- Sets a relief valve's pressure by compressing its pilot spring, and seals the top of the valve.
- Datum: the body's top face. Depths run down.
- Body: M12 × 1.25 from 0 to 12.25, then a 13.5 bore to 24.25 with a lead-in below. The screw goes in from below and must not come out at the top.
- Stop sleeve: 11.5 bore, end face at 25.25, the inward stop.
- Spring: 11 outside, 7 inside, 21 to 215 N over 6.5 of travel.
- Seals: 10.5 × 1.5 O-ring with a 1 mm back-up ring.
- Above the body: a 4.2 thick locknut; at most 32 of height with the screw fully out.
- Turned with a 1/4 inch key; a hard pull gives 12 Nm.
- 289 bar from below; rain above. 10,000 a year.

Pressure pushes up with 28.9 × 143 mm² = 4.1 kN, so a 13.42 head below the thread stops on the body's step. Between the two stops lie 13 mm; 6.5 of travel leaves a head 6.5 long.

I turn it from 11SMnPb30, with head and thread in one chucking so the seal runs true. The groove is 11.1 diameter: 1.2 of room squeezes the 1.5 cord by 20%. It starts 1.7 above the head's end, so the ring stays above the body's lead-in even at the inward stop.

A 10.2 relief separates head and thread. Below the head a 6.7 spigot centres the spring. The upper end is reduced to 10.4, and its 6.4 socket is broached 8 deep, with a drilled hole below for the chips. At 12 Nm the wall round the socket sees about 73 MPa. Zinc protects the exposed end.

The part in OpenSCAD (millimetres):

```openscad
// Adjuster. z runs up from the head's lower face, which lies 22 below the body's top face at mid-travel.

$fn = 96;
eps = 0.01;

FINE_EDGE = 0.15;
POINT = 118;  // twist drills
HEAD_GROOVE_D = 11.1;
HEAD_GROOVE_W = 3.1;
// guides the pilot spring
SPIGOT_D = 6.7;
SPIGOT_L = 3;
SPIGOT_LEAD = 0.8;
SCREW_D = 12;
SCREW_L = 40.9;
TIP_D = 10.4;
TIP_L = 6.8;
TIP_CHAMFER = 0.8;
TIP_TAPER = 1.2;
HEAD_D = 13.42;
HEAD_L = 6.5;
HEAD_LIP = 1.7;
HEAD_LEAD = 1;
RELIEF_D = 10.2;
RELIEF_W = 2;
// for a 1/4 inch hexagon key
SOCKET_AF = 6.4;
SOCKET_L = 8;
SOCKET_DRILL = 6.45;
SOCKET_DRILL_L = 9.5;
SOCKET_SINK = 7.8;

// Height of a cone between two diameters, its angle taken from the flat.
function rise(d0, d1, angle = 45) = abs(d1 - d0) / 2 * tan(angle);

// Height of a twist drill's point.
function point(d) = rise(0, d, 90 - POINT / 2);

// Outlines are lists of [diameter, z].
SCREW_LOWER = [
    [SPIGOT_D - 2 * SPIGOT_LEAD, -SPIGOT_L],
    [SPIGOT_D, SPIGOT_LEAD - SPIGOT_L],
    [SPIGOT_D, 0],
    [HEAD_D - 2 * FINE_EDGE, 0],
    [HEAD_D, FINE_EDGE]
];
SCREW_UPPER = [
    [HEAD_D, HEAD_L - HEAD_LEAD],
    [HEAD_D - 2 * FINE_EDGE, HEAD_L],
    [RELIEF_D, HEAD_L],
    [RELIEF_D, HEAD_L + RELIEF_W],
    [SCREW_D, HEAD_L + RELIEF_W + rise(RELIEF_D, SCREW_D)],
    [SCREW_D, SCREW_L - TIP_L - TIP_TAPER],
    [TIP_D, SCREW_L - TIP_L],
    [TIP_D, SCREW_L - TIP_CHAMFER],
    [TIP_D - 2 * TIP_CHAMFER, SCREW_L]
];

// An outline's half section, closed on the axis.
module half(outline) {
    polygon(concat(
        [[0, outline[0][1]]],
        [for (p = outline) [p[0] / 2, p[1]]],
        [[0, outline[len(outline) - 1][1]]]
    ));
}

module screw() {
    floor_z = SCREW_L - SOCKET_DRILL_L;
    difference() {
        rotate_extrude()
            difference() {
                half(concat(SCREW_LOWER, SCREW_UPPER));
                half([
                    [0, floor_z - point(SOCKET_DRILL)],
                    [SOCKET_DRILL, floor_z],
                    [SOCKET_DRILL, SCREW_L - rise(SOCKET_DRILL, SOCKET_SINK)],
                    [SOCKET_SINK, SCREW_L],
                    [SOCKET_SINK, SCREW_L + eps]
                ]);
                translate([HEAD_GROOVE_D / 2, HEAD_LIP])
                    square([HEAD_D, HEAD_GROOVE_W]);
            }
        translate([0, 0, SCREW_L - SOCKET_L])
            cylinder(h = SOCKET_L + eps, r = SOCKET_AF / 2 / cos(30), $fn = 6);
    }
}

screw();
```
